Put a roof on the sensor box that stands on our tow tractor's deck. The box is folded from 3 mm steel: a rear wall and two sides, with outer faces 184 mm apart. From the rear wall's outer face, the sides run 75 mm forward; a 3 mm front plate closes the upper part there. The rear corners have a 7 mm outside radius. All top edges are level.

About 160 mm below, a warning lamp looks forward. Its two 52 mm lenses sit 31 mm each side of the centre, and their fronts lie 116 mm from the rear wall. Nothing dropped from above should land on them. People will also grab the roof's front edge, so count on 200 N there. It is welded and coated with the box. 200 a year.

A single flat plate covers both the box and the lamp's lenses, so it is laser-cut from 3 mm S235 and not bent at all.

It is 184 mm wide, flush with the side walls, and its rear corners repeat the box's 7 mm radius. It runs 142 mm forward, 26 mm past the lenses. The front is almost a half circle, with 91 mm corner radii, so there is no corner to catch a sleeve. Above the lens fronts it is still about 65 mm wide on each side, against the 57 that the lenses reach.

The rounding costs something: where the side walls end, the plate is already 3 mm inside their outer faces. The weld there runs on the walls' top edge.

A 200 N pull at the front edge acts 64 mm from the front plate. That is 12.8 N m on a section 176 mm wide and 3 thick, or about 47 MPa.

The laser leaves square edges, and they are too sharp for a hand that pulls on the front. So they are rounded to 0.5 mm all round, above and below, before the plate is welded on.

The part in build123d (millimetres):

```python
"""Bracket hood. The rear wall's outer face is at y = 985, and y runs forward; z = 0 is the box's top edge."""

import math
from build123d import *

T3 = 3.04
MAST_HALF = 92
MAST_Y = (985, 1060)
MAST_HOOD_Y = 1127
EDGE_R = 0.5  # for the hands that pull on the front; rounded before welding


def both(points):
    """The right half of an outline, and back along the left half."""
    return [*points, *[(-p[0], *p[1:]) for p in reversed(points) if p[0]]]


def run_through(*corners, closed=False):
    """The edges through (u, v), in order; a third number rounds that corner, or chamfers it if negative."""
    at, ends, edges = [Vector(c[0], c[1]) for c in corners], [], []
    for k, (corner, p) in enumerate(zip(corners, at)):
        size = corner[2] if len(corner) > 2 else 0
        back, ahead = (at[k - 1] - p).normalized(), (at[(k + 1) % len(at)] - p).normalized()
        half = math.radians(back.get_angle(ahead)) / 2
        leg = size / math.tan(half) if size > 0 else -size
        crest = p + (back + ahead).normalized() * (size / math.sin(half) - size) if size > 0 else None
        ends.append((p + back * leg, crest, p + ahead * leg))
    for k, (start, crest, end) in enumerate(ends):
        if (end - start).length > 1e-6:
            edges.append(Edge.make_line(start, end) if crest is None else Edge.make_three_point_arc(start, crest, end))
        following = ends[(k + 1) % len(ends)][0]
        if (closed or k + 1 < len(ends)) and (following - end).length > 1e-6:
            edges.append(Edge.make_line(end, following))
    return edges


def path(*corners, closed=False):
    return Wire(run_through(*corners, closed=closed))


def outline(*corners):
    """A face inside such corners."""
    area = sum(a[0] * b[1] - a[1] * b[0] for a, b in zip(corners, corners[1:] + corners[:1]))
    return Face(path(*(corners if area > 0 else corners[::-1]), closed=True))


with BuildPart() as hood:
    with BuildSketch():
        add(outline(*both([(MAST_HALF, MAST_Y[0], 2 * T3 + 1), (MAST_HALF, MAST_HOOD_Y, MAST_HALF - 1)])))
    extrude(amount=T3)
    fillet(hood.edges().filter_by(Axis.Z, reverse=True), EDGE_R)

result = hood.part
```
